- A technician must be able to draw a robot's electronics out at the back as one unit. This part carries them.
- Datum: top of the support plate z = 0; drive axle y = 0, y to the rear.
- The plate ends at y = 180, but two ears at x = ±108 to ±135 run on to y = 224. It has 4 mm studs at (±75, 84) and M4 threads at (±122, 212).
- Above, a deck's flange at y = 195 comes down to z = 41. Below, behind the plate, a box reaches up to z = -95.
- To carry: a computer 100 x 90 x 34 mm, 450 g, ear holes 114 apart; a converter 60 x 74 x 32 mm, 260 g, holes 74 apart; a circuit board 170 x 80 mm with six M3 holes, 80 x 70 pitch, plugs facing the rear.
- Spills may drip from above the rear edge. 3,000 a year.

Only the rear is open, so fixing must happen there. Two slots in the front edge run onto the studs and stop the sled; each opens to 18 mm, so it finds its stud unseen. Two M4 screws at the ears, behind the deck's flange, then hold it.

The sheet is 2 mm aluminium, laser-cut and bent once. The computer's top comes to 2 + 34 = 36 mm, which leaves 5 mm under the flange. The sled slides on the plate, so the boxes stand on studs pressed in flush from below.

The circuit board would not fit flat beside them. It hangs upright, so that a drip runs off it, on an apron bent down behind the plate's edge, with all its plugs toward the technician. The apron is 180 mm wide and ends at z = -91, 4 mm over the box below. Six pressed standoffs carry the board.

CAD program (build123d, mm):

```python
"""Electronics sled. Carries computer and converter on flush studs, and the power board on its apron. Two forks guide it in and stop it."""

import math
from build123d import *

WALL = 3
SLOT_LOW = 203
CLINCH_HOLE = {3: 4.2, 4: 5.4, 5: 6.4}  # for self-clinching nuts and standoffs
SUPPORT_TOP = SLOT_LOW - WALL
SUPPORT_BACK, SLED_T, SLED_FRONT, SLED_BOLTS, SLED_GUIDES = 180, 2, 66, [(122, 212)], [(75, 84)]
SLED_EAR = 108
SLED_HALF = 135
SLED_TAIL = 224
APRON_HALF, APRON_FOOT, APRON_Y = 90, 109, SUPPORT_BACK + SLED_T
COMPUTER_AT, COMPUTER = (48, 135), (100, 90, 34)
CONVERTER_AT, CONVERTER = (-66, 143), (60, 74, 32)
STANDOFF_L = 10
POWER_HOLES = [(x, y) for x in (-80, 0, 80) for y in (-35, 35)]
POWER_SEAT = Plane((0, APRON_Y + STANDOFF_L, 152), (-1, 0, 0), (0, 1, 0))  # upright, with its plugs toward the back
UP = (0, 0, 1)
BEHIND = (0, 1, 0)


def both(points):
    """The points and their mirror images on the left."""
    return [(side * p[0], *p[1:]) for side in (1, -1) for p in points]


def prism(plane, corners, length):
    return Solid.extrude(Face(Wire.make_polygon([plane.from_local_coords(c) for c in corners])), plane.z_dir * length)


def bore(points, way, d, depth):
    add([Solid.make_cylinder(d / 2, depth, Plane(p, z_dir=way)) for p in points], mode=Mode.SUBTRACT)


def pierce_plate(points, d):
    bore([(x, y, -50) for x, y in points], UP, d, 1200)


def bend_axis(edge, angle, t):
    """Sheet is bent at an inside radius of its thickness."""
    return Axis(edge.origin + edge.z_dir * (2 * t if angle > 0 else -t), edge.x_dir * math.copysign(1, angle))


def edge_plane(sheet, start, end):
    a, b = sheet.from_local_coords(start), sheet.from_local_coords(end)
    return Plane((a + b) / 2, a - b, sheet.z_dir)


def after_bend(edge, angle, t):
    lift = 2 * t if angle > 0 else -t
    return Plane(edge.location * Pos(0, 0, lift) * Rot(angle, 0, 0) * Pos(0, 0, -lift))


def panel(plane, corners, t):
    add(prism(plane, corners, t))


def flange(sheet, start, end, angle, t, length=0):
    """Bends the sheet up at its edge from start to end (the sheet lies to the left) and adds a leg. Gives the leg's plane: y runs outward."""
    edge, half = edge_plane(sheet, start, end), math.dist(start, end) / 2
    cut = Face(Wire.make_polygon([edge.from_local_coords(p) for p in ((-half, 0, 0), (half, 0, 0), (half, 0, t), (-half, 0, t))]))
    add(Solid.revolve(cut, abs(angle), bend_axis(edge, angle, t)))
    leg = after_bend(edge, angle, t)
    if length:
        panel(leg, [(-half, 0), (half, 0), (half, length), (-half, length)], t)
    return leg


def symmetric(corners):
    """A closed outline from its right half."""
    return [*corners, *[(-x, y) for x, y in reversed(corners)]]


def ears(size, centre=(0, 0)):
    """The two fixing holes of a bought electronics box."""
    return [(centre[0] + k * (size[0] / 2 + 7), centre[1]) for k in (1, -1)]


def power_seats(depth):
    return [POWER_SEAT.from_local_coords((x, y, -depth)) for x, y in POWER_HOLES]


def sled_ears():
    """The back edge of the support plate and of the sled on it: two ears reach out from under the deck."""
    return [(SLED_HALF, SLED_TAIL), (SLED_EAR, SLED_TAIL), (SLED_EAR, SUPPORT_BACK)]


def sled_studs():
    return ears(COMPUTER, COMPUTER_AT) + ears(CONVERTER, CONVERTER_AT)


t, (x, y) = SLED_T, SLED_GUIDES[0]
with BuildPart() as sled:
    with BuildSketch() as blank:
        Polygon(*symmetric([(SLED_HALF, SLED_FRONT), *sled_ears()]), align=None)
        fillet(blank.vertices(), 8)
        with Locations(*both([(x, SLED_FRONT)])):
            SlotOverall(2 * (y - SLED_FRONT) + 4.2, 4.4, rotation=90, mode=Mode.SUBTRACT)
            Polygon((-9, 0), (9, 0), (0, 13), align=None, mode=Mode.SUBTRACT)
    extrude(amount=t)
    pierce_plate(sled_studs(), 4)
    pierce_plate(both(SLED_BOLTS), 4.5)
    flange(Plane.XY, (APRON_HALF, SUPPORT_BACK), (-APRON_HALF, SUPPORT_BACK), -90, t, SUPPORT_TOP - t - APRON_FOOT)
    bore([p - (0, 0, SUPPORT_TOP) for p in power_seats(STANDOFF_L)], BEHIND, CLINCH_HOLE[3], t)

result = sled.part
```
